A welded column of 100 mm square tube is not straight enough for a profile rail. Please design the seat between them.

The column's front face has a flat 68 mm wide and an 8 mm wall. The rail is size 30: 28 mm wide and 1,380 long. Measured from the rail's lower end, its 17 M8 screws start at 50 and follow every 80; they reach 13 mm below the rail. The middles of the two guide blocks travel between 52 and 1,327. The blocks' undersides run 6 mm above the rail's base.

A long arm hangs on the blocks and can point forward or sideways, so each block pulls, pushes or shoves the rail with up to 12 kN. One is needed per cart, 25 a year.

The side load settles the form. Screws alone would hold 12 kN sideways only by friction, so the rail lies in a slot between two shoulders. The slot is 28.12 mm wide, 0.12 more than the rail, and 3 mm deep, which leaves 3 mm under the blocks. Over 74 mm of a block's length the shoulder sees about 54 MPa.

The pad is S235 flat bar, 40 x 8 mm, stitch-welded to the bare column and only then milled, so that the weld's distortion is cut away. The slot leaves 5 mm under the rail; with the column's wall that makes 13 mm of M8 thread.

It is 1,300 mm long and starts 40 mm above the rail's lower end, so the blocks' middles always stay over it. Shoulders that stop 60 mm short of each end, for the cutter to run out, leave the outer block past them at the very ends of travel, where only the screws' grip holds. That is too little: one M8 screw lies under that block, and even of grade 12.9, clamping with 28 kN, it grips with only about 4 kN at a friction of 0.15, against 12 kN.

So the slot and its shoulders run through to both ends of the pad. The slot's floor lies 5 mm above the column's face, so the cutter can run out past the pad, on a mill with over 1,300 mm of travel. At the ends of travel at least 49 mm of the outer block's length has a shoulder beside it, which sees about 82 MPa on average.

CAD program (FreeCAD, mm):

```python
"""Rail pad. The origin is on the column's face at the pad's lower end, 40 mm above the rail's lower end; y points to the rail, z up."""

import FreeCAD as App
import Part
from FreeCAD import Vector

Y = Vector(0, 1, 0)
GUIDE_LENGTH = 1380
GUIDE_PITCH = 80
GUIDE_SCREWS = [50 + GUIDE_PITCH * k for k in range(17)]
GUIDE_OVERHANG = 40  # the blocks' middles stay over the pad; its shoulders run through to its ends, to hold the outer block there too
GUIDE_PAD, GUIDE_SLOT = (40, 8, GUIDE_LENGTH - 2 * GUIDE_OVERHANG), (28.12, 3)  # the size 30 rail lies between two milled shoulders

width, t, length = GUIDE_PAD
pad = Part.makeBox(width, t, length, Vector(-width / 2, 0, 0))
slot = Part.makeBox(GUIDE_SLOT[0], GUIDE_SLOT[1], length, Vector(-GUIDE_SLOT[0] / 2, t - GUIDE_SLOT[1], 0))
holes = [Part.makeCylinder(8 / 2, t, Vector(0, t, z - GUIDE_OVERHANG), -Y) for z in GUIDE_SCREWS]
pad = pad.cut(slot).cut(holes)

result = pad
Part.show(result)
```
